- Holds one link's wiring on its servo and takes cable snags.
- Datum: servo axis x = 0, y = 0; x forward. The servo's side is at y = 20.1, its rear at x = −13 with 7 mm corner chamfers.
- Fixing: M2.5 thread at x = 2, y = 17.3 in an ear facing down at z = −17. The servo's raised middle starts at y = 13.
- Socket 10 × 5.4 × 14 mm (x, y, z): mouth at x = 8 facing rearward, centre y = 22.9, z = −8.5. Side grooves 2 wide, 0.8 deep at x = 16. Solder cups reach x = 21 and get potted. The plug, of the same section, stands out 7 mm behind the mouth and draws back 6 mm.
- Sleeved fuse, 13 mm long, lying along x, 3.4 mm across over its middle 7 mm and 2.2 mm beyond its middle 10 mm: x = 22.5, y = 22.9, z = 6.5.
- Keep clear: servo plug, x = 8 to 13, z = 1.5 to 11.5.
- Three cables, 7 mm wide together, are tied at x = 51, z = 0, and behind the servo at y = 9.5, z = −10.5.
- Snag: 38 N rearward at the rear tie.
- Room: z above −24; radius 32.6 mm ahead of x = 17.5, 29 mm ahead of x = 28.
- Within that room, two ribs of the collar hold the guard's front end on the servo: x = 46 to 54.5, z = 6 to 8.4 and −8.4 to −6, faces at y = 21.85. A boss of the collar lies above z = 13.1 from x = 17.5 to 28.5, and the cradle below z = −17.1 ahead of x = 30.
- The bracket behind turns 80° either way about the servo's axis. Its flange sweeps from radius 30.6 mm outward, and at full turn comes forward to x = 17 at y = 27.
- 70 a year.

The snag decides this part. The 38 N pull acts 16 mm behind the only screw and about 8 mm to its side, so the guard needs a stiff path between them. A 3 mm flange lies on the servo's ear and runs on under the rear bend to the tie. The rest is a 1.6 mm strip along the servo's side.

I print it solid in ABS, standing on the flange, so that the layers run along the strip and round its bend. My estimate is 20 to 25 MPa, with 31 MPa at one corner, against 35 MPa for printed ABS. That is enough for a moment only and must be tested.

The socket is shut in between the servo and a short hood, and two keys in its grooves take the plugging force. The walls run on to x = 24 as a well for the potting. The well is open at its front end and, from x = 18 to 21.3, toward the servo: stop both with tape, and putty round the wires, before the resin is poured. The upper edge dips to z = 1 to clear the servo plug. Each tie has a neck 7.2 mm wide, so it can't slide.

The part in FreeCAD (millimetres):

```python
"""Wire guard."""

import FreeCAD as App
import Part
from FreeCAD import Vector

M25_CLEAR = 2.7
PLAY = 0.3
SERVO_REAR = -13
SERVO_W = 40.2
SERVO_CORNER = 7
EAR_T = 34
EAR_Y = 17.3
GUARD_EAR_X = 2
HUMP_W = 26
HUMP_END = 40
HUMP_R = 5
SOCKET_Z = 6.5
BOSS_SEAT = 3
RIB_T = 2
COUPLER_X = 8
COUPLER_Z = -8.5
COUPLER_L = 10
COUPLER_W = 14
COUPLER_T = 5.4
COUPLER_IN = 6
COUPLER_OUT = 7
CUP_L = 3
GROOVE_AT, GROOVE_W, GROOVE_DEPTH = 8, 2, 0.8  # grip grooves in the socket's narrow sides
GUARD_T, GUARD_BEND, GUARD_FOOT, GUARD_FRONT, HOOD_L = 1.6, 10.8, 6, 53.5, 3.5
GUARD_FLANGE_END, WELL_END = 24, 24
GUARD_TOP = [(-16, -5.5), (-6, 4), (4, 4), (7, 1), (14, 1), (14, 12), (30, 12), (34, 9), (48, 9), (48, 4.6), (GUARD_FRONT, 4.6)]  # its upper edge, x and z
GUARD_BOTTOM = [(GUARD_FRONT, -4.6), (48, -4.6), (48, -9), (44, -9), (30, -16), (27, -16)]  # its lower edge, as far as the flange
TIE_W = 2.5
TIE_ROOM = 1.3
FRONT_TIE_X, REAR_TIE_Y, REAR_TIE_Z = 51, 9.5, -10.5
FUSE_X, FUSE_D, FUSE_L, FUSE_LEAD = 22.5, 2.8, 7, 1.5
SLEEVE_T = 0.3
TRUNK_D = 2.4
TAP_Y = 22.9
LANES = {"plus": (4.4, TRUNK_D, 0), "minus": (-0.6, 0, -1), "control": (-4.8, -TRUNK_D, 1)}
GUARD_X, GUARD_Y = SERVO_REAR - TIE_ROOM - GUARD_T, SERVO_W / 2 + GUARD_T
CABLE_Y = GUARD_Y + TRUNK_D / 2
NECK_W = len(LANES) * TRUNK_D


def block(xs, ys, zs):
    """A box between two values of each coordinate."""
    spans = [sorted(span) for span in (xs, ys, zs)]
    return Part.makeBox(*(b - a for a, b in spans), Vector(*(a for a, _ in spans)))


def around(centre, width):
    return centre - width / 2, centre + width / 2


def uprights(box):
    """The vertical edges of a box."""
    return [e for e in box.Edges if e.BoundBox.ZLength > 1]


def servo_case(front, zs):
    """The servo's case, between two heights."""
    case = block((SERVO_REAR, front), around(0, SERVO_W), zs)
    rear = [e for e in uprights(case) if abs(e.CenterOfMass.x - SERVO_REAR) < 0.01]
    return case.makeChamfer(SERVO_CORNER, rear)


def hump(zs, play=0):
    """The raised middle of the servo's case, between its ears."""
    body = block((SERVO_REAR - play, HUMP_END + play), around(0, HUMP_W + 2 * play), zs)
    return body.makeFillet(HUMP_R + play, uprights(body))


side, ear, top = SERVO_W / 2, -EAR_T / 2, max(z for _, z in GUARD_TOP)
pocket, walls, outer = around(COUPLER_Z, COUPLER_W + PLAY), around(COUPLER_Z, COUPLER_W + PLAY + 2 * RIB_T), CABLE_Y + (COUPLER_T + PLAY) / 2
bottom, end = ear - BOSS_SEAT, COUPLER_X + COUPLER_L + CUP_L + PLAY

# A strip along the servo's side and round its rear corner
guard = block((GUARD_X, GUARD_FRONT), (GUARD_FOOT, GUARD_Y), (bottom, top))
bend = [e for e in uprights(guard)
        if abs(e.CenterOfMass.x - GUARD_X) < 0.01 and abs(e.CenterOfMass.y - GUARD_Y) < 0.01]
guard = guard.makeFillet(GUARD_BEND, bend)
guard = guard.cut(servo_case(GUARD_FRONT, (ear, ear + EAR_T)))

# Its flange lies on the servo's ear and runs on under the bend: it takes a pull on the rear tie to the screw
guard = guard.cut(hump((bottom, ear), PLAY))
outline = [(GUARD_TOP[0][0], bottom), (GUARD_FLANGE_END, bottom), *reversed(GUARD_TOP + GUARD_BOTTOM)]
points = [Vector(x, 0, z) for x, z in outline]
profile = Part.Face(Part.makePolygon(points + points[:1]))
guard = guard.common(profile.extrude(Vector(0, GUARD_Y, 0)))
guard = guard.cut(Part.makeCylinder(M25_CLEAR / 2, BOSS_SEAT, Vector(GUARD_EAR_X, EAR_Y, bottom)))

# The socket is shut in between servo and hood, and two keys take the plugging force; the plug stands free, to be pinched.
# The walls run on past the solder cups, as a well for their potting
guard = guard.multiFuse([
    block((COUPLER_X, WELL_END), (side, CABLE_Y + COUPLER_T / 2), walls),
    block((COUPLER_X, COUPLER_X + HOOD_L), (side, outer + GUARD_T), walls),
]).removeSplitter()
guard = guard.cut(block((COUPLER_X - COUPLER_OUT - COUPLER_IN - PLAY, end), (side, outer), pocket))
guard = guard.cut(block((end, WELL_END), (GUARD_Y, outer), pocket))
keys = [
    block(around(COUPLER_X + GROOVE_AT, GROOVE_W - PLAY), (side, CABLE_Y + COUPLER_T / 2), (z, z + way * GROOVE_DEPTH))
    for z, way in zip(pocket, (1, -1))
]
guard = guard.multiFuse(keys).removeSplitter()
fuse_room = FUSE_L + 2 * FUSE_LEAD
guard = guard.cut(Part.makeCylinder((FUSE_D + PLAY / 3) / 2 + SLEEVE_T, fuse_room,
                                    Vector(FUSE_X - fuse_room / 2, TAP_Y, SOCKET_Z), Vector(1, 0, 0)))

# A neck for each tie; the rear one is borne at both ends, and its tie passes through a window over the flange
groove = TIE_W + PLAY
for way, reach in ((1, top), (-1, REAR_TIE_Z - NECK_W / 2 - TIE_ROOM)):
    guard = guard.cut(block(around(FRONT_TIE_X, groove), (side, GUARD_Y), (way * NECK_W / 2, way * EAR_T)))
    guard = guard.cut(block((GUARD_X, SERVO_REAR), around(REAR_TIE_Y, groove), (REAR_TIE_Z + way * NECK_W / 2, reach)))
guard = guard.cut(block((GUARD_X + GUARD_T, SERVO_REAR), around(REAR_TIE_Y, groove), around(REAR_TIE_Z, NECK_W)))

result = guard.removeSplitter()
Part.show(result)
```
